A ball screw's fixed bearings sit in a block and must be held in there without end play. Datum: screw axis on the block's face; z across, in mm.

- Bearings: a pair, 12 × 28 × 8 each. Their outer rings are shimmed to stand 0.02 to 0.07 proud of the face. The inner ring is about 17 across and turns.
- The screw passes through, 16 in diameter.
- Block: M4 threads at z ±19.5, and two more at z ±28.5. The latter belong to long screws that hold a parked carriage.
- That carriage sits flat against this part's outer face, 4 from the block.
- Thrust from the screw: 700 N, 1,400 N at peak.
- Inside a covered slide, some dust.
- 40 a year.

With 4 mm between block and carriage, this is a flat plate: 6061-T6, laser cut to 70 × 34 mm with rounded corners.

The 24 mm hole covers the outer ring by 2 mm all round and stays clear of the turning inner ring and the screw. Because the ring stands slightly proud, the plate nips it before it meets the block.

Two countersunk M4 screws at z ±19.5 hold it, so nothing stands above the face on which the carriage sits. Plain 4.5 mm holes at z ±28.5 let the carriage's screws through.

At peak thrust the stiff ring bears mostly beside the screws, 6.5 mm inside them: 700 N × 6.5 mm = 4.6 N m on each side. The weakest section is beside the hole, two strips of 5 × 4 mm with 27 mm³ together. That gives about 170 MPa, under the alloy's yield of about 275.

The model, in CadQuery:

```python
"""Cross retainer.

x runs along the screw's axis. The block's face lies at x = -396, and the plate reaches from there to x = -392.
"""

import cadquery as cq

CLEARANCE = {4: 4.5}
SUNK_HEAD = 2.24  # times the thread
CROSS_SHOULDER = -396
RETAINER_T = 4
BEARING_D = 28
SCREW_SIZE = 4
CROSS_RETAINER_SCREWS = [(0, -19.5), (0, 19.5)]
PARK_SCREWS = [(0, -28.5), (0, 28.5)]

sink = round(SUNK_HEAD * SCREW_SIZE + 0.05, 1)

plate = (
    cq.Workplane("YZ", origin=(CROSS_SHOULDER, 0, 0))
    .rect(34, 70)
    .extrude(RETAINER_T)
    .edges("|X")
    .fillet(4)
    .faces(">X")
    .workplane()
    .hole(BEARING_D - 4)
)

# Clearance holes, with their countersinks
plate = (
    plate.faces(">X")
    .workplane(origin=(0, 0, 0))
    .pushPoints(CROSS_RETAINER_SCREWS)
    .cskHole(CLEARANCE[SCREW_SIZE], sink, 90)
    .faces(">X")
    .workplane(origin=(0, 0, 0))
    .pushPoints(PARK_SCREWS)
    .hole(CLEARANCE[SCREW_SIZE])
)

result = plate
```
